The open back of a small camera housing needs a cover that also carries the whole camera. The datum is the centre of the housing's rear rim, which is 66 mm square with its two lower corners cut by 13 mm. Screws of 2.9 mm enter bosses level with the rim, 22 mm to each side and 24 up, and one boss 22 down that stops 6.6 mm inside the rim. The housing's floor has a notch 6.4 mm wide and 6.8 deep at its middle. Below, a fork with a 6.2 mm gap holds the camera by an M3 bolt, 42 mm down and 4 mm ahead of the rim. A lead leaves at the centre through a grommet made for a 6 mm hole in a 2.4 mm panel. The camera weighs about 80 g, centred some 20 mm ahead of the rim, and is shaken with 6 g fore and aft and 9 g down. Two a year.

The grommet sets the plate at 2.4 mm, and that is too thin to carry the camera. At the housing's floor the shaking bends the support with about 0.28 N·m. Over the lug's 6 mm width the plate alone would see 49 MPa, more than the 35 or so that printed ASA holds along its layers.

So the lug runs on upward as a rib inside the housing, through the notch in its floor. Rib and plate together are 9 mm deep, which brings the stress down to about 3.5 MPa. The rib widens into an 8 mm boss that meets the housing's recessed one, and the lowest screw clamps the two together. The load then goes straight into the housing and not through the plate's edges.

The lug is 6 mm thick for the fork, with a 6 mm radius round its bolt hole. The cover is printed solid on its back, so the rib's bending runs along the layers.

The model, in FreeCAD:

```python
"""Camera cover. The origin lies 42 mm ahead of the rim's centre, at the housing's front; y points back and z up."""

import FreeCAD as App
import Part
from FreeCAD import Vector

M3_HOLE = 3.4
CAMERA_W = 66
CAMERA_DEEP = 42
COVER_SCREWS = [(-22, 24), (22, 24), (0, -22)]
COVER_T = 2.4
LUG_W = 6
LUG_R = 6
CAMERA_PIVOT = (CAMERA_DEEP - 4, -42)
RIB_H = 6.6
RIB_END = -8
RIB_BOSS = 8
RIB_SCREW = COVER_SCREWS[-1]
X = Vector(1, 0, 0)
Y = Vector(0, 1, 0)


def shield(width, low, corner):
    top = CAMERA_W / 2
    points = [(-width / 2, top), (-width / 2, low + corner), (corner - width / 2, low), (width / 2 - corner, low), (width / 2, low + corner), (width / 2, top)]
    return Part.Face(Part.makePolygon([Vector(x, CAMERA_DEEP, h) for x, h in points + points[:1]]))


back, rib, under, (y, z) = CAMERA_DEEP + COVER_T, CAMERA_DEEP - RIB_H, -CAMERA_W / 2 - 0.3, CAMERA_PIVOT
plate = shield(CAMERA_W, -CAMERA_W / 2, 13).extrude(Y * COVER_T)

# lug and rib
side = -LUG_W / 2
tip = (y + 3.5, z - LUG_R + 1)
# the lug's round end meets the straight line from its front to the tip
dy, dz = tip[0] - (y - LUG_R), tip[1] - z
t = 2 * LUG_R * dy / (dy**2 + dz**2)
meet = (y - LUG_R + t * dy, z + t * dz)
points = [meet, tip, (back, z - 3), (back, RIB_END), (CAMERA_DEEP, RIB_END), (rib, RIB_SCREW[1] + RIB_BOSS / 2), (rib, under), (y - LUG_R, under), (y - LUG_R, z)]
points = [Vector(side, p, h) for p, h in points]
round_end = Part.Arc(points[-1], Vector(side, y, z - LUG_R), points[0]).toShape()
lug = Part.Face(Part.Wire(Part.makePolygon(points).Edges + [round_end])).extrude(X * LUG_W)
lug = lug.cut(Part.makeCylinder(M3_HOLE / 2, LUG_W + 2, Vector(side - 1, y, z), X))

boss_base = Vector(RIB_SCREW[0], rib, RIB_SCREW[1])
boss = Part.makeCylinder(RIB_BOSS / 2, RIB_H, boss_base, Y)
boss.rotate(boss_base, Y, 90)  # keeps the seam inside the rib

cover = plate.multiFuse([lug, boss]).removeSplitter()

holes = [Part.makeCylinder(M3_HOLE / 2, COVER_T + RIB_H, Vector(x, rib, h), Y) for x, h in COVER_SCREWS]
holes.append(Part.makeCylinder(3, COVER_T, Vector(0, CAMERA_DEEP, 0), Y))
for hole in holes:
    cover = cover.cut(hole)

result = cover
Part.show(result)
```
